Outer ring of the thumb button on a hand-held dispenser. A separate crown takes the thumb; this ring surrounds the crown's hub and gives the fingers an edge to hold. The datum is the crown's underside, on which the ring's top face lies.
- Crown: 18.2 mm across.
- Crown's hub: 13.38 mm outside and 7.5 mm long, with a groove 0.2 mm deep centred 4.5 mm below the datum. The ring must stay on it for good, with no loose fastener.
- Housing: its top is 21 mm below the datum with the button up, and the button moves 8.5 mm down.
- Thumb load: 30 N, mostly on the crown.
- Bare or gloved hands; wiped with 70% ethanol.
- 20,000 a year.

With 21 mm above the housing and a stroke of 8.5 mm, the ring may be 12.5 mm high. I make it 8.5 mm, so 4 mm stays free under the pressed button.

The ring holds by a press fit. Its bore is 13.3 mm on a 13.38 mm hub, a hoop strain of about 0.08/13.3 = 0.6%, which PA6 takes. A bead 0.2 mm high, 4.5 mm below the top, drops into the hub's groove and keeps the ring on if the fit relaxes. The lowest 3 mm of the bore opens slightly.

Outside, the ring widens from 15.6 mm at the foot to the crown's 18.2 mm, which gives a fingertip an edge to pull on. Forty flutes round the upper 3 mm add grip. The mould parts just under them, so they come out with a straight pull.

CAD program (build123d, mm):

```python
"""Button ring. Z = 0 is its foot; the datum, the crown's underside, is at Z = BUTTON_H."""

from build123d import *

BUTTON_H = 8.5
BUTTON_R = 9.1
BUTTON_CONE = 5.5
BUTTON_BORE = 13.3
BUTTON_RIBS = 40
BEAD, BEAD_DROP = 0.2, 4.5  # the bead that keeps the press fit on: its height, and its depth below the top face


def down(z):
    return Plane((0, 0, z), x_dir=(1, 0, 0), z_dir=(0, 0, -1))


def bead(d, z, mode):
    """In a section about Z: a bead inside a bore of diameter d, or the groove that takes it."""
    return Polygon((d / 2 - BEAD, z), (d / 2 + BEAD, z - 1.2), (d / 2 + BEAD, z + 1.2), align=None, mode=mode)


with BuildPart() as button:
    with BuildSketch(Plane.XZ) as section:
        Polygon((BUTTON_BORE / 2 + 0.1, 0), (7.8, 0), (BUTTON_R, BUTTON_CONE), (BUTTON_R - 0.05, BUTTON_H),
                (BUTTON_BORE / 2, BUTTON_H), (BUTTON_BORE / 2, 3), align=None)
        fillet(section.vertices().group_by(Axis.Y)[0].sort_by(Axis.X)[-1], 0.5)
        bead(BUTTON_BORE, BUTTON_H - BEAD_DROP, Mode.ADD)
    revolve(axis=Axis.Z)
    with BuildSketch(down(BUTTON_H)):
        with PolarLocations(BUTTON_R, BUTTON_RIBS, 180 / BUTTON_RIBS):
            Circle(0.42)
    extrude(amount=BUTTON_H - BUTTON_CONE - 0.1, mode=Mode.SUBTRACT)

result = button.part
```
